At the tail of a quadcopter a radio receiver's T antenna needs a holder that survives tumbles; 1,500 are needed a year. The origin is the deck's top at the frame's centre (y to the tail, z up, mm): two 5 mm round columns stand at (±12.5, 77), of which the lowest 6 is free for this part, and the antenna's 1.13 lead comes from under the deck on the centre line near y 77, about z -5. The T's crossbar is 3.2 to 4 thick and must lie crosswise behind the deck, which ends at y 81; battery leads and a video socket hang overhead, so behind y 90 nothing may rise above z 4, and nothing may go below z -12, near the ground.

Anything behind the deck gets hit, so this is one TPU moulding that bends and returns. Two sleeves, 6 mm high with 4.8 mm bores, are pushed over the 5 mm columns and grip them without screws.

From the sleeves two legs drop behind the deck and run back to y 110, with their tops at z 2, under the video socket. Each has a round 3 mm seat at y 101.5, open downward through a 2.2 mm throat. A crossbar of 3.2 mm or more snaps in and stays squeezed.

A crossbar 4.8 mm deep and 3.5 mm high joins the legs and carries the lead's clip on the centre line. The clip's throat is 0.8 mm, narrower than the 1.13 mm lead, but its bore is 1.8 mm, so the lead is kept without being pinched. Its jaws hang free for 2.2 mm below the bar, which lets them open. They are also soft enough to strip off the mould's core.

The part in build123d (millimetres):

```python
"""Receiver antenna mount. Its sleeves stand on z = 0, the top of the rear deck."""

import math
from build123d import *

STANDOFF_L = 28  # the columns' length; the legs are drawn this far up and down, then cut to their side view
CAGE_X = 14.5  # half the bar's length: its ends lie inside the legs
REAR_SCREW = (12.5, 77)
WAIST = 22.5
STANDOFF_D = 5
SLEEVE_BORE = STANDOFF_D - 0.2
SLEEVE_LEAD = 0.4
LOWER_SLEEVE_D, LOWER_SLEEVE_H = 8.6, 6
LEG_DROP, LEG_FOOT, LEG_TOP, LEG_END = 6, -4, 2, 110
LEG_PLAN = [(12.8, 79, 0), (16.6, 78.2, 0), (15.1, 84.5, 0), (15.5, 86.3, 0), (14.4, 93.3, 0), (12.5, LEG_END, 0), (8.5, LEG_END, 0), (10.9, 93.3, 0), (11.7, 87.2, 0), (12.8, 83, 0)]
LEG_SIDE = [(77, 0, 0), (81, 0, 0), (81, -LEG_DROP, 0), (93.3, -LEG_DROP, 0), (99, LEG_FOOT, 0), (107.3, LEG_FOOT, 0), (LEG_END, -1.5, 0), (LEG_END, LEG_TOP, 0),
            (87, LEG_TOP, 0), (81.5, LOWER_SLEEVE_H, 0), (77, LOWER_SLEEVE_H, 0)]
BAR_FROM, BAR_TO, BAR_H = 82.4, 87.2, 3.5
CLIP_W, CLIP_PROUD, CLIP_TO = 5, 2.2, 87.7  # its jaws stand free under the bar
CLIP_SEAT = (1.8, 0.8, 1.8, 2.6)  # bore, throat, mouth, depth of its axis: for the antenna's 1.13 coaxial lead
DIPOLE_Y, DIPOLE_SEAT = 101.5, (3, 2.2, 4, 2.5)  # likewise: it grips the 3.2 to 4 bar of a T antenna
UP = (Align.CENTER, Align.CENTER, Align.MIN)


def strokes(corners):
    """Each corner as the points of its rounding (start, middle, end), or as one point if it is sharp."""
    points = [Vector(x, y) for x, y, _ in corners]
    rounded = []
    for before, at, after, (_, _, radius) in zip(points[-1:] + points, points, points[1:] + points[:1], corners):
        back, on = (before - at).normalized(), (after - at).normalized()
        half = math.radians(back.get_angle(on)) / 2
        run, rise = radius / math.tan(half), radius / math.sin(half) - radius
        rounded.append((at + back * run, at + (back + on).normalized() * rise, at + on * run) if radius else (at,))
    return rounded


def outline(corners):
    """A face from corners (x, y, radius): straight sides, and tangent arcs between them."""
    bends = strokes(corners)
    with BuildSketch() as sketch:
        with BuildLine():
            add([Edge.make_three_point_arc(*bend) for bend in bends if len(bend) == 3])
            add([Edge.make_line(bend[-1], following[0]) for bend, following in zip(bends, bends[1:] + bends[:1])])
        make_face()
    return sketch.sketch


def across_x(corners):
    return [(-x, y, r) for x, y, r in reversed(corners)]


def whole(half):
    """A half outline with its mirror image across x."""
    return half + across_x([c for c in half if c[0]])


def pair(x, y):
    return [(x, y), (-x, y)]


def snap_seat(bore, throat, mouth, depth):
    """A round seat, depth above y = 0, behind a throat that flares toward it."""
    neck = depth - bore / 2
    with BuildSketch() as seat:
        with Locations((0, depth)):
            Circle(bore / 2)
        Polygon(*[c[:2] for c in whole([(mouth / 2, 0, 0), (throat / 2, min(neck, mouth - throat), 0), (throat / 2, depth, 0)])], align=None)
    return seat.sketch


def sleeve_bore(length):
    """The room for a standoff, from its lead-in on z = 0 upward."""
    with BuildPart() as bore:
        Cylinder(SLEEVE_BORE / 2, length, align=UP)
        Cone(SLEEVE_BORE / 2 + SLEEVE_LEAD, SLEEVE_BORE / 2, SLEEVE_LEAD, align=UP)
    return bore.part


clip = Plane.XZ.offset(-BAR_FROM) * Pos(0, -LEG_DROP - CLIP_PROUD)
with BuildPart() as mount:
    for leg in (LEG_PLAN, across_x(LEG_PLAN)):
        extrude(outline(leg), STANDOFF_L, both=True)
    extrude(Plane.YZ * outline(LEG_SIDE), WAIST, both=True, mode=Mode.INTERSECT)
    extrude(Plane.YZ * Pos(DIPOLE_Y, LEG_FOOT) * snap_seat(*DIPOLE_SEAT), WAIST, both=True, mode=Mode.SUBTRACT)
    with Locations((0, BAR_FROM, -LEG_DROP)):
        Box(2 * CAGE_X, BAR_TO - BAR_FROM, BAR_H, align=(Align.CENTER, Align.MIN, Align.MIN))
    with BuildSketch(clip):
        RectangleRounded(CLIP_W, CLIP_PROUD + BAR_H, 1.5, align=(Align.CENTER, Align.MIN))
    extrude(amount=CLIP_TO - BAR_FROM, dir=(0, 1, 0))
    extrude(clip * snap_seat(*CLIP_SEAT), CLIP_TO - BAR_FROM, dir=(0, 1, 0), mode=Mode.SUBTRACT)
    with Locations(*pair(*REAR_SCREW)):
        Cylinder(LOWER_SLEEVE_D / 2, LOWER_SLEEVE_H, align=UP)
        add(sleeve_bore(LOWER_SLEEVE_H), mode=Mode.SUBTRACT)

result = mount.part
```
